To stop a vacuum pump, the user opens this part by hand and lets room air in below the blades, gradually, because the rotor is still turning at up to 60,000 rpm; closed, it must seal against vacuum. It sits on a flat 21 mm wide on the pump's side, in a G1/8 thread of 0.907 mm pitch through a wall 12.3 mm thick, and at the flat the hole widens to 14 mm for a depth of 1.5 mm to hold an O-ring of 9 mm bore and 2 mm cord. With one on every pump, 2,000 are needed a year.

Opening has to be easy, but the air must come in slowly, so the screw carries its own throttle. A 1 mm hole enters the neck just under the head and meets a 2 mm bore from the tip. At about 0.2 L/s per mm² into vacuum, its 0.79 mm² passes roughly 0.16 L/s.

The head's flat underside squeezes the O-ring from 2 to 1.5 mm. Lifting it 0.5 mm parts the two, which takes 0.5 / 0.907, or a little over half a turn. The neck is 8.4 mm across and 2 mm long, which leaves air a way between ring and screw to the small hole.

The head is 20 mm across, the most that suits the 21 mm flat, and 8 mm high for the fingers. The shank is 12 mm long and stays inside the wall. Air pushes the closed screw inward with only about 13 N, so aluminium does. It is turned from bar, knurled, drilled and anodised black.

CAD program (CadQuery, mm):

```python
"""Vent screw."""

import cadquery as cq

GAS_THREAD = 9.73
GAS_NECK = 8.4
GAS_RELIEF = 2
GAS_LONG = 12
VENT_HEAD = 20
HEAD_H = 8
BLEED = 1

shank = (
    cq.Workplane("XY", origin=(0, 0, -GAS_LONG))
    .circle(GAS_THREAD / 2)
    .extrude(GAS_LONG - GAS_RELIEF)
    .faces("<Z")
    .chamfer(0.7)
)
neck = cq.Workplane("XY", origin=(0, 0, -GAS_RELIEF)).circle(GAS_NECK / 2).extrude(GAS_RELIEF)
head = (
    cq.Workplane("XY")
    .circle(VENT_HEAD / 2)
    .extrude(HEAD_H)
    .faces("<Z")
    .chamfer(0.5)
    .faces(">Z")
    .chamfer(1)
)
screw = shank.union(neck).union(head)

recess = cq.Workplane("XY", origin=(0, 0, HEAD_H)).circle(6).extrude(-1)
# air passes once the head lifts off its O-ring
bore = cq.Workplane("XY", origin=(0, 0, -GAS_LONG)).circle(BLEED / 2 + 0.5).extrude(GAS_LONG)
bleed = cq.Workplane("YZ", origin=(0, 0, -GAS_RELIEF / 2)).circle(BLEED / 2).extrude(GAS_THREAD / 2)

result = screw.cut(recess).cut(bore).cut(bleed)
```
